The closed end of a dry electronics pod that dives to 600 m (6 N/mm²).
- Datum: the end face of the pod's aluminium tube, which is 150 mm outside.
- Tube bore: 131 mm, widened to 133 mm for the first 10.5 mm and tapering back over 3 mm more. From 31 mm in, it narrows to 130.5 mm. Four 5.5 mm holes pierce its wall 7 mm from the end, at 20, 160, 200 and 340°.
- A tray of boards, 104 mm wide and lying 10 to 13 mm below the axis, sticks out of the tube by 46 mm, its last board by 49 mm, and both must fit inside.
- The frame's side begins 75 mm beyond the datum. A window in it, 274 mm wide and at least 332 mm high, lets the cup out.
- Sealing: 3 mm O-rings.
- It comes off for repairs. Twenty are needed a year.

The tray's corners swing 54 mm from the axis, so the inside is 110 mm across, and it runs 54 mm past the tube's end. With the end wall the cup stands out 72 mm, inside the 75 allowed.

It is bored from solid 6061-T6: no weld to leak, and no casting pattern for 20 a year. The side wall is 11 mm and bears 6 x 66 / 11 = 36 N/mm². The end is 18 mm thick at the centre and slightly crowned; even with a free edge it sees 1.24 x 6 x (55/18)² = 70 N/mm².

At depth the sea presses the cup on with 81 kN. An 8 mm flange, as wide as the tube, takes that on the tube's end, so four M5 screws need only hold it on deck. They enter blind threads in a 132.9 mm step that fills the tube's mouth. Two O-rings follow on the narrower spigot, and the wide mouth lets them pass the screw holes uncut.

The part in CadQuery (millimetres):

```python
"""Pod cup."""

import math
import cadquery as cq

POD_D = 150
POD_BORE = 131
POD_ENDS = (-150, 100)
POD_CUP_D, POD_CUP_END, POD_ROOM_D, POD_SPIGOT, POD_SCREW, POD_FLANGE = 132, -222, 110, 30, 7, 8
POD_CUP_R, POD_CUP_CROWN = 2, 4
POD_MOUTH = (133, 10.5, 3)
POD_RINGS = (16, 23)


def section(*rows):
    """Half the section of a turned piece: rows of (diameter, z), with a chamfer as a third size."""
    corners, points = [cq.Vector(row[0] / 2, row[1]) for row in rows], []
    for k, (row, corner) in enumerate(zip(rows, corners)):
        beside = (corners[k - 1], corners[(k + 1) % len(rows)])
        points += [corner + (other - corner).normalized() * row[2] for other in beside] if len(row) > 2 else [corner]
    return [(p.x, p.y) for p in points]


def groove(d, z, cord=2):
    """Rows of an O-ring groove that starts at z on a spigot for a bore of d: 20 % squeeze, 75 % fill."""
    root, width = d - 1.6 * cord, {2: 2.65, 3: 4}[cord]
    return (d - 0.1, z), (root, z), (root, z + width), (d - 0.1, z + width)


def pilot(bore, z, d, depth, _):
    """Rows of the step on a spigot that fills the tube's widened mouth, from the flange at z."""
    return (d - 0.1, z), (d - 0.1, z + depth - 0.2), (bore - 0.1, z + depth + 0.4)


POD_SCREW_ANGLES = (20, 160, 200, 340)  # a driver reaches them from fore and aft


def pod_spigot():
    """Rows of the cup's spigot with its two seals, from the flange at z = 0."""
    return *pilot(POD_BORE, 0, *POD_MOUTH), *[row for z in POD_RINGS for row in groove(POD_BORE, z, 3)], (POD_BORE - 0.1, POD_SPIGOT, 1), (POD_ROOM_D, POD_SPIGOT, 0.5)


end = POD_CUP_END - POD_ENDS[0]
rim = end + POD_CUP_CROWN

# the crown is a shallow cap of a sphere
crown_r = ((POD_CUP_D / 2) ** 2 + POD_CUP_CROWN**2) / (2 * POD_CUP_CROWN)
half = math.asin(POD_CUP_D / 2 / crown_r) / 2
crown = (
    cq.Workplane("XZ")
    .moveTo(0, end)
    .threePointArc((crown_r * math.sin(half), end + crown_r * (1 - math.cos(half))), (POD_CUP_D / 2, rim))
    .lineTo(0, rim)
    .close()
    .revolve(360, (0, 0, 0), (0, 1, 0))
)

cup = (
    cq.Workplane("XZ")
    .polyline(section((0, rim), (POD_CUP_D, rim), (POD_CUP_D, -POD_FLANGE), (POD_D, -POD_FLANGE, 3), (POD_D, 0), *pod_spigot(), (POD_ROOM_D, end + 18), (0, end + 18)))
    .close()
    .revolve(360, (0, 0, 0), (0, 1, 0))
    .union(crown)
    .edges(cq.selectors.BoxSelector((-POD_D, -POD_D, rim - 0.1), (POD_D, POD_D, rim + 0.1), boundingbox=True))
    .fillet(POD_CUP_R)
)

screw_hole = (
    cq.Workplane("YZ", origin=((POD_MOUTH[0] - 0.1) / 2 - 8.5, 0, POD_SCREW))
    .circle(5 / 2)
    .extrude(8.5)
)
for angle in POD_SCREW_ANGLES:
    cup = cup.cut(screw_hole.rotate((0, 0, 0), (0, 0, 1), angle))

result = cup
```
